- Closes the rear bearing sleeve of a motor spindle, clamps the bearings' outer rings, and keeps loose motor leads away from the spinning shaft end.
- Datum: the rear face of the last outer ring, which is 26 mm outside and 22.3 mm inside.
- Steel sleeve: internal thread M27 x 0.5 from 0.8 to 7.5 mm behind the datum, where the sleeve ends. Its own flats can be held with a spanner.
- Turning inside: a shaft nut 19 mm across up to 9 mm, and the shaft's end at 9.5 mm, at 50,000 rpm.
- Around it: a wiring room 35 mm across, with leads looped behind.
- Load: clamping only; the bearing preload doesn't pass through it. It must come off for service.
- Yearly need: 500.

A plain threaded ring would clamp the bearings but leave the shaft's end open to the leads, so I make one closed cup do both jobs. It is turned from brass C360, which cuts a clean 0.5 mm pitch and runs well in a steel thread.

The front lip is 25.8 mm outside and 22.5 mm inside, so it presses on the outer ring alone. Lip, thread and hollow are cut in one chucking, which keeps the clamping face square to the thread.

Inside, the 20.5 mm bore clears the spinning nut by 0.75 mm all round. At 10.5 mm deep it stays 1 mm off the shaft's end. The closed end is 1.5 mm thick.

Behind the sleeve stands a hexagon 24 mm across flats and 4.5 mm high. It is cut on a 26 mm round, smaller than the thread, so it takes no extra room from the leads.

CAD program (FreeCAD, mm):

```python
"""Sleeve lid."""

import math
import FreeCAD as App
import Part
from FreeCAD import Vector

EDGE = 0.3  # broken edge
LEAD = 0.5  # bevel at the thread's rear end and on the hexagon's rear edge
END_GAP = 0.3
REAR_OD = 26
REAR_W = 8
REAR_SPACER = 3
REAR_ABUT_D = 21.5
REAR_BEARING_X = 150.5
REAR_NUT_X = REAR_BEARING_X + 2 * REAR_W + REAR_SPACER
SUPPORT_X = 137
SUPPORT_FLOOR = 9
SLEEVE_X = SUPPORT_X + SUPPORT_FLOOR + END_GAP
SLEEVE_L = 177 - SLEEVE_X
LID_THREAD = 27
LID_LIP = 1
LID_L = 12
LID_D = 26
LID_AF = 24
LID_BORE, LID_DEPTH = 20.5, 10.5
LID_FLANGE = SLEEVE_X + SLEEVE_L - REAR_NUT_X
LID_OUTSIDE = [(REAR_OD - 0.2, 0, 0.2), (REAR_OD - 0.2, LID_LIP), (LID_THREAD, LID_LIP, 0.4), (LID_THREAD, LID_FLANGE - LEAD), (LID_D, LID_FLANGE), (LID_D, LID_L, LEAD)]
LID_INSIDE = [(REAR_ABUT_D + 1, 0, 0.2), (REAR_ABUT_D + 1, 1.5), (LID_BORE, 1.5, EDGE), (LID_BORE, LID_DEPTH)]


def chamfered(corners, side):
    """The points (radius, z) of an outline with its chamfers cut; side is 1 outside and -1 in a bore."""
    points = [(c[0] / 2, c[1]) for c in corners]
    around = [(points[0][0] - side, points[0][1]), *points, (points[-1][0] - side, points[-1][1])]
    out = []
    for before, here, after, corner in zip(around, points, around[2:], corners):
        if len(corner) < 3:
            out.append(here)
            continue
        for other in (before, after):
            share = corner[2] / math.dist(here, other)
            out.append((here[0] + (other[0] - here[0]) * share, here[1] + (other[1] - here[1]) * share))
    return out


def half_section(outside, inside):
    """The half section of a round piece, to be revolved about z."""
    outline = chamfered(outside, 1) + chamfered(inside, -1)[::-1]
    # drawn towards +y, so that the seam lies in the middle of a flat
    points = [Vector(0, r, z) for r, z in outline]
    return Part.Face(Part.makePolygon(points + points[:1]))


def outside_hexagon(across, z, height):
    """What a mill takes away round a hexagon, from z on."""
    radius = across / 2 / math.cos(math.radians(30))
    corners = [Vector(radius * math.cos(math.radians(60 * i)), radius * math.sin(math.radians(60 * i)), z) for i in range(6)]
    hexagon = Part.Face(Part.makePolygon(corners + corners[:1])).extrude(Vector(0, 0, height))
    return Part.makeCylinder(across, height, Vector(0, 0, z)).cut(hexagon)


lid = half_section(LID_OUTSIDE, [*LID_INSIDE, (0, LID_DEPTH), (0, LID_L)]).revolve(Vector(0, 0, 0), Vector(0, 0, 1), 360)
lid = lid.cut(outside_hexagon(LID_AF, LID_FLANGE, LID_L))

result = lid
Part.show(result)
```
